Close the open end of a robot's shoulder joint so that a workshop can reach the plugs inside. The housing is 116 mm outside with a 111 mm bore, and its end face is the datum. Four 4.5 mm radial holes lie 4 mm below that face, at 60°, 120°, 240° and 300°, for M4 screws from outside. Inside, a circle of screw heads, from 91 to 109 mm in diameter, rises to 13 mm below the face. The cap sees knocks, rain, mud and hose water, but no working load. We build 300 joints a year.

The screws come in from the side, so the cap needs a skirt deep enough for threads and a seal, yet clear of the screw heads at 13 mm. I make it 11 mm deep.

The O-ring sits near the skirt's foot, 8.6 mm down, further in than the screws. Water that follows a screw therefore stays outside the seal, but only if the threads don't break through: they are blind, and leave 1.8 mm of metal behind the core hole, or 0.8 mm behind the drill's point. That is why the skirt is over 10 mm thick.

The groove leaves 1.15 mm for a 1.5 mm cord, a squeeze of 23%. On its way in, the ring crosses the housing's four screw holes, where it can swell outward by 0.35 mm and be cut by a sharp inner edge. I therefore ask the housing's designer to round these four edges by 0.5 mm. The rounding ends 6.75 mm below the face, 0.75 mm short of the groove, so the seated ring bears on plain bore. The skirt is 110.9 mm, 0.1 mm under the bore.

The 2.5 mm disc reaches out to the housing's 116 mm, and its chamfered edge sheds knocks. It is turned from 6061 bar, with the radial holes drilled in a jig.

CAD program (build123d, mm):

```python
"""Heavy cap."""

from collections import namedtuple
from math import cos, radians, sin
from build123d import *

Gear = namedtuple("Gear", "number spline thick pilot spline_circle spline_bolt cup length boss bore circle bolt grams")
GEAR_32 = Gear(32, 110, 14, 90, 100, 5, 82, 42, 52, 26, 40, 8, 890)
Size = namedtuple("Size", "name gear barrel bore bearing nose width screw longer deeper rated peak")
HEAVY = Size("Heavy", GEAR_32, 116, 111, 90, 60, 13, 5, 6, 8, 210, 340)
CAP_SKIRT = 11
CAP_SEAL_Z = -8.6
CAP_SCREW_Z = -4
CAP_ANGLES = (60, 120, 240, 300)
GROOVE_W, GROOVE_DEPTH = 2.2, 1.15  # for O-rings of 1.5 cord
PITCH = {2.5: 0.45, 3: 0.5, 4: 0.7, 5: 0.8, 6: 1, 8: 1.25, 10: 1, 12: 1, 16: 1}  # the pitches from M10 up are fine
CENTRE, CUT = [(0, 0)], Mode.SUBTRACT


def polar(radius, angle):
    return radius * cos(radians(angle)), radius * sin(radians(angle))


def radial(angle, z):
    """A plane whose normal points away from the z axis."""
    return Plane(origin=(0, 0, z), x_dir=(0, 0, 1), z_dir=(*polar(1, angle), 0))


def outline(points, plane=Plane.XY):
    """A closed sketch; a third number rounds that corner."""
    flat = [p[:2] for p in points]
    turning = sum(a[0] * b[1] - a[1] * b[0] for a, b in zip(flat, flat[1:] + flat[:1]))
    with BuildSketch(plane) as sketch:
        Polygon(*(flat if turning > 0 else flat[::-1]), align=None)
        for u, v, radius in (p for p in points if len(p) == 3):
            fillet(sketch.vertices().sort_by_distance((u, v, 0))[0], radius)
    return sketch.sketch


def boss(diameter, z0, z1, at=CENTRE, plane=Plane.XY, mode=Mode.ADD, taper=0):
    with BuildSketch(plane.offset(z0)) as sketch:
        with Locations(*at):
            Circle(diameter / 2)
    extrude(sketch.sketch, amount=z1 - z0, taper=taper, mode=mode)


def hole(diameter, z0, z1, at=CENTRE, plane=Plane.XY):
    boss(diameter, z0, z1, at, plane, CUT)


def blind_thread(size, z0, z1, at=CENTRE, plane=Plane.XY):
    """A thread from z0 to z1, and its core hole three pitches deeper."""
    hole(size, z0, z1, at, plane)
    hole(size - PITCH[size], z1, z1 + 3 * PITCH[size] * (1 if z1 > z0 else -1), at, plane)


def turned(*profile, mode=Mode.ADD):
    """Revolves (diameter, z) corners about z; a third number chamfers that corner."""
    points = []
    for before, (d, z, *edge), after in zip(profile[-1:] + profile[:-1], profile, profile[1:] + profile[:1]):
        corner = Vector(d / 2, z)
        ends = [corner + (Vector(p[0] / 2, p[1]) - corner).normalized() * edge[0] for p in (before, after)] if edge else [corner]
        points += [(p.X, p.Y) for p in ends]
    revolve(outline(points, Plane.XZ), Axis.Z, mode=mode)


size = HEAVY

skirt, groove, low, high = size.bore - 0.1, size.bore - 2 * GROOVE_DEPTH, CAP_SEAL_Z - GROOVE_W / 2, CAP_SEAL_Z + GROOVE_W / 2
with BuildPart() as piece:
    turned((size.bore - 21, -CAP_SKIRT), (skirt, -CAP_SKIRT, 0.5), (skirt, low), (groove, low), (groove, high), (skirt, high), (skirt, 0), (size.barrel, 0),
           (size.barrel, 2.5, 1.5), (0, 2.5), (0, 0), (size.bore - 21, 0))
    for angle in CAP_ANGLES:
        blind_thread(4, size.bore / 2, size.bore / 2 - 6.6, plane=radial(angle, CAP_SCREW_Z))

result = piece.part
```
